- Covers the steering servo of a rover's corner against knocks and stones, and gives its cables a place to be tied.
- Datum: the steering axis at the base plate's top face; y outboard, z up.
- Base plate: 2.5 mm thick, 51.4 mm wide, half-round in front, straight at the back at y = −32.7. Two 3.4 mm holes at x = ±22.5, y = −12.5. A 20 mm wide keel leaves it at the back, with 1.7 mm fillets at its root.
- Servo: 20 mm wide, y = −30.3 to 10.1, top at z = 51.2. Its rear ear reaches y = −37.4; with screws it fills z = 22 to 26.2. Four hexagon pillars, 5.5 mm across flats, carry the servo from z = 0 to 22, at x = ±5, y = −34.85 and 14.65.
- The servo's lead runs down beside it, 15 mm from the axis, and leaves at the back near z = 4.
- A suspension upright stands behind y = −34.2.
- No structural load. Eight a year, outdoors.

Since the cover carries no load, I make it as thin as milling sensibly allows: 1.2 mm walls and roof in 6061. It follows the base plate's D shape with 0.1 mm of gap and overlaps the plate's edge by 1.8 mm, which locates it.

Two ribs inside stand on the plate and hold blind M3 threads, so the screws enter from below and the outside stays closed. The roof clears the servo by 0.8 mm.

The servo's ear sticks out through the back wall, so a 20.6 mm window runs from the lower edge to z = 29.2. It also clears the two rear pillars. Low down the opening widens to 37 mm for the lead and for the keel with its root fillets. The cavity is deep, so its corners have 6.5 mm radii for a stout 12 mm cutter.

The part in build123d (millimetres):

```python
"""Steering housing. z = 0 is its lower edge, 1.8 mm below the base plate's top face; the heights in the constants count from the ground."""

import math
from collections import namedtuple
from functools import cache
from build123d import *

Z = Vector(0, 0, 1)
LEAD_IN = 0.3  # chamfer on seats, spigots and tapped holes
ROOT_R = 6.5
PITCH = {2: 0.4, 3: 0.5, 4: 0.7, 5: 0.8, 6: 1}
CLEAR = {2: 2.4, 3: 3.4, 4: 4.5, 5: 5.5}
HOUSING_R, HOUSING_BACK, HOUSING_FROM, HOUSING_TO, HOUSING_WALL = 27, -34, 117, 172, 1.2
HOUSING_SCREWS = [(-22.5, -12.5), (22.5, -12.5)]
WINDOW_W, WINDOW_TOP, LEAD_GAP_W, LEAD_GAP_TOP = 20.6, 148, 37, 126
STEER_BEARING, STEER_FLANGE, STEER_SPACER_L = (8, 16, 5), (18, 1.1), 3  # F688-2RS, its flange, and the spacer between the inner rings
BASE_FROM = 108
BASE_TO = BASE_FROM + 2 * (STEER_BEARING[2] - STEER_FLANGE[1]) + STEER_SPACER_L
Bore = namedtuple("Bore", "at along d depth kind blind", defaults=("drill", False))
HOUSING_HOLES = [Bore((x, y, BASE_TO - HOUSING_FROM), Z, 3, 7, "tap", True) for x, y in HOUSING_SCREWS]
ON = (Align.CENTER, Align.CENTER, Align.MIN)


def half_section(*points):
    """The sketch of a turned piece, from (radius, z) points."""
    with BuildSketch(Plane.XZ) as section:
        with BuildLine():
            Polyline(*points, close=True)
        make_face()
    return section.sketch


def cut_holes(holes):
    """Cuts drilled holes, with their chamfers and points, from the piece that is being built."""
    for hole in holes:
        r, deep = hole.d / 2, hole.depth
        mouth = [(r, 0)] if hole.kind == "drill" else [(r + LEAD_IN, 0), (r, LEAD_IN)]
        end = [(r, deep - LEAD_IN), (r + LEAD_IN, deep), (0, deep)] if hole.kind == "ream" else [(r, deep), (0, deep)]
        if hole.kind == "sunk":  # ISO 10642 head
            head, r = 1.12 * hole.d, CLEAR[hole.d] / 2
            mouth, end = [(head, 0), (r, head - r)], [(r, deep), (0, deep)]
        if hole.blind:
            core, drilled = r - PITCH[hole.d] / 2, deep + 3 * PITCH[hole.d]
            end = [(r, deep), (core, deep), (core, drilled), (0, drilled + 0.6 * core)]
        cutter = Solid.revolve(half_section((0, 0), *mouth, *end).face(), 360, Axis.Z)
        add(Plane(hole.at, z_dir=hole.along) * cutter, mode=Mode.SUBTRACT)


def d_outline(z, inset, corner):
    """The steering housing's plan, drawn in by inset."""
    r, back = HOUSING_R - inset, HOUSING_BACK + inset
    with BuildSketch(Plane.XY.offset(z)) as plan:
        with BuildLine():
            Polyline((-r, 0), (-r, back), (r, back), (r, 0))
            ThreePointArc((r, 0), (0, r), (-r, 0))
        make_face()
        fillet(plan.vertices().group_by(Axis.Y)[0], corner)
    return plan.sketch


@cache
def make_steering_housing():
    height, skirt = HOUSING_TO - HOUSING_FROM, BASE_TO - HOUSING_FROM
    with BuildPart() as housing:
        extrude(d_outline(0, 0, 5), height)
        extrude(d_outline(0, HOUSING_WALL, ROOT_R), skirt, mode=Mode.SUBTRACT)
        with BuildSketch() as room:
            add(d_outline(0, HOUSING_WALL, ROOT_R))
            with Locations(*[(math.copysign(HOUSING_R - 3, x), y) for x, y in HOUSING_SCREWS]):  # ribs for the screws
                Circle(4.5, mode=Mode.SUBTRACT)
            fillet(room.vertices().filter_by(lambda v: 1 < abs(v.Y - HOUSING_SCREWS[0][1]) < 6), ROOT_R)
        extrude(amount=height - HOUSING_WALL, mode=Mode.SUBTRACT)
        with Locations((0, HOUSING_BACK, 0)):
            for width, top in ((WINDOW_W, WINDOW_TOP), (LEAD_GAP_W, LEAD_GAP_TOP)):  # ways for the servo's ear and its lead
                Box(width, 4 * HOUSING_WALL, top - HOUSING_FROM, align=ON, mode=Mode.SUBTRACT)
        cut_holes(HOUSING_HOLES)
    return housing.part


result = make_steering_housing()
```
